- The window of a headlamp on an underwater vehicle: it lets the light of a 20 mm LED board out and keeps sea water at 1.5 MPa from it.
- All positions are from the lamp housing's front face, forward positive.
- The housing has a flat seat at -9 round a 20.5 mm hole. An O-ring, 23 x 1.5, lies in a groove in that seat from 23 to 27.2 mm across. The way in is a thread with a 29 mm core.
- Behind the seat, the heads of the board's screws reach to -9.4.
- A threaded bezel holds the window. Its bore is 26 mm; its back edge presses at -6 and its nose ends at +12.
- The window meets silt and knocks, and is wiped by hand.
- 120 are needed a year.

Pressure helps here: about 1.5 x 27.2² x π/4 = 870 N pushes the lens onto its seat. The seat's two lands, one on either side of the groove, have 147 mm², so acrylic bears about 6 MPa. I turn the lens from cast acrylic rod and polish it; a mould wouldn't pay for 120 a year.

A flange 28.6 mm across and 3 mm thick passes the thread's core with 0.2 mm to spare all round, and gives the bezel its edge to press on. The back is flat, for the O-ring, and clears the screw heads by 0.4 mm.

From the flange a solid 25.4 mm barrel runs forward to the bezel's nose. A thin disc would leave an 18 mm deep pocket in front of it, where silt would settle. The barrel leaves only a 0.3 mm ring of water.

The front is a shallow dome of 15.1 mm radius that rises 7 mm beyond the bezel, so it can be wiped.

The model, in OpenSCAD:

```openscad
// Lamp lens.

$fn = 96;

LENS_SEAT = -9;
LENS_FLANGE = 28.6;
LENS_FLANGE_T = 3;
LENS_D = 25.4;
LENS_RISE = 7;
LENS_R = 15;
BEZEL_L = 12;

BEZEL_SPIGOT = LENS_SEAT + LENS_FLANGE_T;

// The points of an anticlockwise arc of radius r from a to b, both ends included.
function arc(a, b, r, steps = 24) =
    let (
        d = b - a,
        chord = norm(d),
        centre = (a + b) / 2 + [-d[1], d[0]] / chord * sqrt(r * r - chord * chord / 4),
        start = atan2(a[1] - centre[1], a[0] - centre[0]),
        sweep = 2 * asin(chord / 2 / r)
    )
    [
        a,
        for (i = [1 : steps - 1])
            let (t = start + sweep * i / steps)
            centre + r * [cos(t), sin(t)],
        b
    ];

// The outside profile (radius, z), with z rising.
LENS_OUTSIDE = [
    [LENS_FLANGE / 2, LENS_SEAT],
    [LENS_FLANGE / 2, BEZEL_SPIGOT],
    [LENS_D / 2, BEZEL_SPIGOT],
    each arc([LENS_D / 2, BEZEL_L], [0, BEZEL_L + LENS_RISE], LENS_R + 0.1)
];

module lens() {
    rotate_extrude()
        polygon([[0, LENS_SEAT], each LENS_OUTSIDE]);
}

lens();
```
